Needed: a filler for a 10 mm gap in the front of a rack power strip, used at each end of the row of outlets.

- Two per strip, 60,000 a year.
- Datum: front face, centre of the gap; sizes in mm.
- Left neighbour: its edge runs 0.9 into this bay, from 1.1 deep backwards. Right neighbour: a skin 1 thick, under which this piece must run, so that no seam leads straight in.
- It slides endwise into a housing with a 39 high mouth and 1.85 lips. Behind them is a groove 42 high, with a rail at 3.95 whose inner edge is 17.8 from mid-height. Beyond 19.05 the groove is 5.75 deep and offers a hook against spreading.
- Free depth behind the front: 20.
- It passes on the endwise squeeze of the row, and takes a 100 N push at mid-height.
- Flame-retardant surroundings: mains wiring behind.

With only 10 of width, a plain 2 mm face has 6.7 mm³ of section. A 100 N push over a 37 span (920 N·mm) would put 138 MPa in it. Two side rims, 1.2 thick and 9 deep, raise the section to about 44 mm³ and the stress falls to 21 MPa, which ABS V0 carries.

End walls join the rims into a closed frame 34.8 high. They spread the rims' push over the full width of the tongues, which bear on the rails.

Everything behind the skin is set 1 to the right. The left edge of the face then covers the neighbour's lip, and the right edge runs 0.9 under the next skin. The tongues are 41 high and 1.8 thick, with keys that hook behind the rail.

It is injection moulded and hollow from the back, with 0.5° of draft and 0.65 radii at the feet of the rims.

The model, in OpenSCAD:

```openscad
// Narrow blank.

$fn = 96;

BLANK_W = 10;
LAP = 1;
LAP_T = 1;
LAP_PLAY = 0.1;
MOUTH = 39;              // between the front lips
DRAFT = 0.5;
ROOT_R = 0.4;
RIB = 1.2;
FACE_T = 2;
FACE_H = MOUTH - 0.5;    // face
SEAM = 0.2;              // broken edge at each seam
TONGUE_H = 41;           // tongues behind the lips
PLATE_T = 3.8;
KEY_H = 1.8;             // a key on each tongue hooks into the rail and ties the walls together
LEAD_IN = 0.4;           // on the ends of tongues and keys
RIM_H = 34.8;            // rims that bear a thumb's 100 N
RIM_TO = 9;
RIB_R = 0.65;

eps = 0.01;              // overlap of joined and cut bodies

// A convex outline that narrows from z = 0 up to h, with its foot sunk by eps.
module tapered(h, taper) {
    hull() {
        translate([0, 0, -eps])
            linear_extrude(eps)
                children();
        translate([0, 0, h - eps])
            linear_extrude(eps)
                offset(delta = -h * tan(taper))
                    children();
    }
}

module box(size) {
    translate([-size[0] / 2, -size[1] / 2, 0])
        cube(size);
}

module key_outline(length) {
    hull() {
        square([length, RIB - 2 * LEAD_IN], center = true);
        square([length - 2 * LEAD_IN, RIB], center = true);
    }
}

// All behind the skin of the face is set over to the right, so that no seam leads straight in.
module make_plate(pitch) {
    face = pitch / 2;
    back = pitch - 2 * LAP_PLAY;
    left = LAP - back / 2;
    right = LAP + back / 2;
    key_y = (TONGUE_H - RIB) / 2;

    rotate([90, 0, 0])
        linear_extrude(FACE_H, center = true)
            polygon([
                [-face + SEAM, 0], [face - SEAM, 0], [face, SEAM],
                [face, LAP_T + LAP_PLAY], [right, LAP_T + LAP_PLAY + SEAM],
                [right, FACE_T + eps], [left, FACE_T + eps],
                [left, LAP_T], [-face, LAP_T], [-face, SEAM]
            ]);

    // tongues
    translate([LAP, 0, FACE_T])
        hull() {
            box([back, TONGUE_H - 2 * LEAD_IN, PLATE_T - FACE_T - LEAD_IN]);
            box([back - 2 * LEAD_IN, TONGUE_H, PLATE_T - FACE_T]);
        }

    for (y = [-key_y, key_y])
        translate([LAP, y, PLATE_T])
            tapered(KEY_H, 1)
                key_outline(back - 2 * LEAD_IN);
}

// The inner faces of a module's two rims.
function tray_span(pitch) =
    let (half = pitch / 2 - LAP_PLAY - RIB)
    [LAP - half, LAP + half];

// A hollow in the back of a module, with a radius at the foot of its walls.
module tray(xs, ys) {
    r = RIB_R + ROOT_R;    // upright corners, at the top of the rims
    foot_r = r - (RIM_TO - FACE_T) * tan(DRAFT);
    arc_x = foot_r - RIB_R * tan(45 - DRAFT / 2);
    steps = 24;

    hull()
        for (x = [xs[0] + r, xs[1] - r], y = [ys[0] + r, ys[1] - r])
            translate([x, y, 0])
                rotate_extrude()
                    polygon(concat(
                        [[0, RIM_TO + eps], [0, FACE_T]],
                        [for (i = [0 : steps])
                            let (a = -90 + (90 - DRAFT) * i / steps)
                            [arc_x + RIB_R * cos(a), FACE_T + RIB_R + RIB_R * sin(a)]],
                        [[r + eps * tan(DRAFT), RIM_TO + eps]]
                    ));
}

module make_solid_blank(pitch) {
    foot = PLATE_T - LEAD_IN;

    make_plate(pitch);
    translate([LAP, 0, foot])
        tapered(RIM_TO - foot, DRAFT)
            square([pitch - 2 * LAP_PLAY, RIM_H], center = true);
}

end = RIM_H / 2 - RIB;

// end walls spread the push of the rims over the tongues
difference() {
    make_solid_blank(BLANK_W);
    tray(tray_span(BLANK_W), [-end, end]);
}
```
